- A window in a toy robot's face. Two blue 3 mm LEDs, 14 apart, shine through it, and the inside should stay hidden when they are off.
- The face is curved: 49.6 wide, 49.4 high and 23.8 deep in front of the head's centre. Depths below are from that skin, in mm.
- Bezel in front: opening 28.4 wide at the top and 29.4 at the bottom, from 0.1 to 15.4 above the head's centre, with bowed edges. Its back lies at depth 1.48, with 1.0 of room all round the opening.
- Eye box behind: starts at depth 2.57.
- It may not come out under a 90 N pull, nor shatter in a 1 m fall.
- Yearly need: 200,000.

The window must be clear, dark and hard to break. Tinted polycarbonate does all three: the LEDs shine through and the unlit inside disappears. Acrylic would be glossier but cracks more easily in a fall.

The bezel in front and the eye box behind can trap it, so it needs no glue that might fog it. A flange reaches 0.9 mm past the opening. It lies from 1.5 to 2.55 mm under the skin, which leaves 0.02 mm to the neighbours on each side.

The window itself fills the opening with 0.1 mm of play and stops 0.3 mm under the skin. It is 2.25 mm thick. Front and back follow the face's curve, so the thickness is even and reflections run on from the head.

The part in build123d (millimetres):

```python
"""Visor."""

import math
from bisect import bisect
from functools import cache
from itertools import accumulate
from build123d import *

WALL = 1.5
DRAFT = 1.0  # on ribs, posts and steps of the mouldings
PLAY = 0.1  # a side, between pieces that locate or run on each other
HEAD_HALF, HEAD_FRONT, HEAD_BACK, HEAD_HIGH = 24.8, 23.8, 22.3, 24.7
HEAD_FULL, HEAD_PLAN, FACE_SLANT = 2.45, 2.2, 0.1  # fullness from the front and from above; the brow lies further back than the jaw
WINDOW_HALF_TOP, WINDOW_HALF_BOTTOM, WINDOW_TOP, WINDOW_BOTTOM, WINDOW_BOW = 14.2, 14.7, 14.3, 1.2, 1.1
VISOR_SUNK = 0.3
FLANGE = 1.05
VISOR_LAP = 0.9


def tan(degrees):
    return math.tan(math.radians(degrees))


def oval(z, half, front, back, full_front, full_back, seam):
    """A level section; fullness 2 is an ellipse and 4 nearly square. seam: the angle at which it starts."""
    fine = []
    for k in range(481):
        c, s = math.cos(t := math.radians(seam + 0.75 * k)), math.sin(t)
        depth, n = (front, full_front) if s < 0 else (back, full_back)
        r = (abs(c) ** n + abs(s) ** n) ** (-1 / n)
        fine.append(Vector(half * r * c, depth * r * s, z))
    run = [0, *accumulate((b - a).length for a, b in zip(fine, fine[1:]))]
    spots = [(bisect(run, s := run[-1] * k / 28) - 1, s) for k in range(28)]
    points = [fine[i] + (fine[i + 1] - fine[i]) * ((s - run[i]) / (run[i + 1] - run[i])) for i, s in spots]
    return Wire([Edge.make_spline(points, periodic=True, parameters=list(range(29)))])


def across_y(y=0.0):
    """Sketches on it read (x, z); its normal is -y."""
    return Plane.XZ.offset(-y)


def head_row(z, out):
    k = (1 - abs(z / (HEAD_HIGH + out)) ** HEAD_FULL) ** (1 / HEAD_FULL)
    return z, (HEAD_HALF + out) * k, (HEAD_FRONT * (1 - FACE_SLANT * z / HEAD_HIGH) + out) * k, (HEAD_BACK + out) * k, HEAD_PLAN, HEAD_PLAN


@cache
def head_skin(out, side=-1):
    """The head as one solid, out from its true skin; side is the half that will be used."""
    turns = [math.radians(-84 + 8.4 * k) for k in range(21)]
    levels = [math.sin(t) * (abs(math.sin(t)) ** HEAD_FULL + math.cos(t) ** HEAD_FULL) ** (-1 / HEAD_FULL) for t in turns]
    return Solid.make_loft([oval(*head_row(f * (HEAD_HIGH + out), out), -90 * side) for f in levels])


def window_outline(grow, y):
    top, bottom, wide_top, wide_bottom = WINDOW_TOP + grow, WINDOW_BOTTOM - grow, WINDOW_HALF_TOP + grow, WINDOW_HALF_BOTTOM + grow
    with BuildSketch(across_y(y)) as outline:
        with BuildLine():
            ThreePointArc((-wide_top, top), (0, top + WINDOW_BOW), (wide_top, top))
            Line((wide_top, top), (wide_bottom, bottom))
            ThreePointArc((wide_bottom, bottom), (0, bottom - WINDOW_BOW), (-wide_bottom, bottom))
            Line((-wide_bottom, bottom), (-wide_top, top))
        make_face()
        fillet(outline.vertices(), 1 + grow)
    return outline.sketch


def window(grow):
    """The window's outline, grown all round, as a drafted prism through the face."""
    return loft([window_outline(grow + (y + 19) * tan(DRAFT), y) for y in (-28, -6)], ruled=True, mode=Mode.PRIVATE)


with BuildPart() as visor:
    add(head_skin(-VISOR_SUNK) & window(-PLAY))
    add(head_skin(-WALL) & window(VISOR_LAP))  # flange
    add(head_skin(-WALL - FLANGE), mode=Mode.SUBTRACT)

result = visor.part
```
